- For a floor robot that drives onto a dock: the contact on its underside that meets one of the dock's sprung pins.
- Current: 0.5 A at 24 V, for hours at a time.
- Docking scatter: up to 7 mm either way in both directions, so the contact face must cover that.
- Chassis floor: plastic, 2.5 mm thick. Two slots, each 1.4 x 4.4 mm, lie 8.9 mm either side of the contact's centre.
- Inside the chassis: a 1.2 mm lead has to be joined to it; 5 mm of free height.
- Outside: stay within 1 mm of the chassis's underside, with no edge that catches carpet.
- Wiped by the pin at every docking; exposed to dust and mop water.
- 120,000 a year, two in each robot.

One strip of metal can be contact, fixing and terminal together, and at 120,000 a year a progressive die makes it cheaply. I use brass C260, 0.4 mm thick: it folds without cracking, takes solder, and with nickel plating stands damp and wear.

The pad's face is 15.6 x 16 mm, and 18 mm wide over the bends of its legs. It stands only 0.4 mm below the chassis, and its corners are rounded by 1 mm. Square lower edges would still be a step of 0.4 mm that can catch a loop of carpet. So they have a coined radius of 0.3 mm, with the burr toward the chassis, and only 0.1 mm stays upright. The sides of the legs' bends show below the chassis too, so the radius runs on round them, by way of inner corners of 0.3 mm. It leaves 15 x 15.4 mm of the face flat, which covers the docking scatter of 14 x 14 mm.

Two legs, 4 mm wide, go up through the slots. Their tips are folded inward over the floor by 2.4 mm after fitting, and clamp it without screws or glue. The inner bend radius is 0.4 mm, equal to the thickness.

The lead is joined to a folded tip inside the chassis. A leg's section is 0.4 x 4 mm less its two rounded edges, 1.56 mm², so 0.5 A is only 0.3 A/mm² and causes no noticeable heating.

CAD program (build123d, mm):

```python
"""Charging pad. Its legs pass through the floor, and their tips are folded over it.
z = 0 is the face that meets the pin, 0.4 below the chassis's underside; +z points up into the chassis."""

import math
from build123d import *

WALL = 2.5
PAD_SIZE = (18, 16)
PAD_THICK = 0.4
PAD_LEG = 4
PAD_TIP = 3
PAD_EDGE = 0.3  # radius of the coined lower edges, and of the inner corners beside the legs


def polar(r, angle):
    return r * math.cos(math.radians(angle)), r * math.sin(math.radians(angle))


def outline(*corners):
    """A corner's third number is its radius."""
    with BuildSketch() as sketch:
        Polygon(*[corner[:2] for corner in corners], align=None)
        for x, y, radius in (corner for corner in corners if len(corner) > 2):
            fillet(sketch.vertices().sort_by_distance((x, y))[0], radius)
    face = sketch.face()
    return face if face.normal_at().Z > 0 else -face


def hull(*circles):
    """The outline round circles (x, y, r), given anticlockwise."""
    pairs = list(zip(circles, circles[1:] + circles[:1]))
    normals = [math.degrees(math.atan2(b[1] - a[1], b[0] - a[0]) - math.acos((a[2] - b[2]) / math.dist(a[:2], b[:2]))) for a, b in pairs]
    on = lambda c, angle: Vector(c[0], c[1]) + Vector(polar(c[2], angle))
    edges = []
    for k, (a, b) in enumerate(pairs):
        middle = normals[k - 1] + (normals[k] - normals[k - 1]) % 360 / 2
        edges += [Edge.make_three_point_arc(on(a, normals[k - 1]), on(a, middle), on(a, normals[k])), Edge.make_line(on(a, normals[k]), on(b, normals[k]))]
    return Face(Wire(edges))


def rectangle(x0, x1, y0, y1, r=0):
    (x0, x1), (y0, y1) = sorted((x0, x1)), sorted((y0, y1))
    if r:
        return hull((x1 - r, y0 + r, r), (x1 - r, y1 - r, r), (x0 + r, y1 - r, r), (x0 + r, y0 + r, r))
    return outline((x0, y0), (x1, y0), (x1, y1), (x0, y1))


def centred(size, x=0, y=0, grow=0):
    return x - size[0] / 2 - grow, x + size[0] / 2 + grow, y - size[1] / 2 - grow, y + size[1] / 2 + grow


folded = True

half, thick = PAD_SIZE[0] / 2, PAD_THICK
tip_z = thick + WALL
with BuildPart() as part:
    extrude(rectangle(*centred((2 * (half - 3 * thick), PAD_SIZE[1])), 1), thick)  # it ends short of the bends, and leaves room for the inner corners
    with BuildSketch(Plane.XZ):
        with BuildLine() as path:
            x = half - thick / 2
            start, corner = (half - 2 * thick, thick / 2), (x, thick / 2)
            rest = [(x, tip_z + thick / 2), (x - PAD_TIP, tip_z + thick / 2)] if folded else [(x, tip_z + thick / 2 + PAD_TIP - 0.26)]
            FilletPolyline((start[0] - 1, start[1]), corner, *rest, radius=1.5 * thick)
        trace(path.edges(), thick)
        mirror(about=Plane.YZ)
    extrude(amount=PAD_LEG / 2, both=True)
    # With its inner corners rounded, the coined edge runs on from the face along the legs, and no carpet catches on it
    fillet(part.edges().filter_by(Axis.Z).group_by(Axis.Z)[0].filter_by_position(Axis.Y, -PAD_LEG, PAD_LEG), PAD_EDGE)
    fillet(part.faces().sort_by(Axis.Z)[0].edges().filter_by(Axis.X), PAD_EDGE)

result = part.part
```
